In a magnetron sputter head, this part clamps a metal foil on the cathode, and is taken off by hand for each change of metal. Sizes in mm; z 0 is the foil's front, plus toward the cathode.

- Foil: 54 across, 0.1 to 0.3 thick. Press it flat by its rim, and leave at least 48 open.
- Cathode: 54 across at the foil, 57.85 from z 1 on. Three 2 mm pins stand out of its side at z 4, 120° apart, their tips at radius 31.2.
- Earthed shield round it: bore 67, floor at z −3.3. The gap to it must be 1.5 to 3, or plasma burns there.
- At up to −1000 V, in argon at low pressure, over strong magnets whose field must pass undisturbed.
- No tools, no loose screws.
- 300 a year.

The field must pass, so the metal can't be magnetic: 304, bored from hollow bar and then slotted on the mill.

The gap sets the outside. At 63 mm across, with a lip 1.3 mm thick, the ring stands 2 mm off the shield both at the side and in front. The pins' tips stay 0.3 mm inside its surface. The lip's 50 mm opening holds 2 mm of the foil's rim all round.

For fixing without tools I use the three pins as a bayonet. Each slot opens at the rear rim, and about 13° of turn brings the pin onto a 3° ramp that draws the ring against the foil. A change of 0.1 mm in thickness takes 1.9 mm along the ramp, so the slot's length covers the whole range. At 3° the ramp holds by friction.

The 58 mm bore slides over the cathode and leaves a 2.5 mm wall. The round outer edges are chamfered 0.5 mm, since sharp ones draw arcs. The slots are cut later and would leave sharp edges in the outer face, 2 mm from the shield, so the drawing calls for these to be broken by 0.2 mm after milling. The pins' tips lie 0.3 mm inside that face, so the ramps keep their full width under the pins. The model shows these edges square.

The model, in CadQuery:

```python
"""Target ring."""

from math import radians, tan
import cadquery as cq

TARGET_D = 54
TARGET_T = 0.2
CUP_D = 58
RING_D = 63
RING_H = 8
TARGET_SEAT = 0.8
RING_EYE = 50
RING_LIP = 1.3
BAYONET_A = (0, 120, 240)
BAYONET_PIN = (2, 5)
BAYONET_Z = 4
BAYONET_RAMP, BAYONET_W, BAYONET_END, BAYONET_ENTRY = 3, 2.6, -4.5, (5, 8.4)  # the ramps take targets of 0.1 to 0.3


def turn(profile):
    """Revolves a closed profile of (radius, z) about z."""
    return cq.Workplane("XZ").polyline(profile).close().revolve(360, (0, 0, 0), (0, 1, 0))


def bayonet_slot():
    """Seen from outside, about its pin: the way in from the rim, and the ramp that draws the ring onto the target."""
    (near, far), slope = BAYONET_ENTRY, tan(radians(BAYONET_RAMP))

    def ramp(u, down=0):
        return u, BAYONET_Z + BAYONET_PIN[0] / 2 + u * slope - down

    points = [
        (near, 2 * RING_H),
        ramp(near),
        ramp(BAYONET_END),
        ramp(BAYONET_END, BAYONET_W),
        ramp(far, BAYONET_W),
        (far, 2 * RING_H),
    ]
    return cq.Workplane("YZ").polyline(points).close().extrude(RING_D).edges("|X").fillet(1.2)


lead_in = 0.5
ring_r, eye_r, cup_r = RING_D / 2, RING_EYE / 2, CUP_D / 2
target_r = (TARGET_D + 0.4) / 2
seat_z = TARGET_SEAT - TARGET_T

result = turn([
    (eye_r + lead_in, -RING_LIP),
    (ring_r - lead_in, -RING_LIP),
    (ring_r, -RING_LIP + lead_in),
    (ring_r, RING_H - lead_in),
    (ring_r - lead_in, RING_H),
    (cup_r + lead_in, RING_H),
    (cup_r, RING_H - lead_in),
    (cup_r, seat_z),
    (target_r, seat_z),
    (target_r, 0),
    (eye_r, 0),
    (eye_r, -RING_LIP + lead_in),
])

slot = bayonet_slot()  # its edges in the outer face are broken by 0.2 after milling; drawn square
for a in BAYONET_A:
    result = result.cut(slot.rotate((0, 0, 0), (0, 0, 1), a))
```
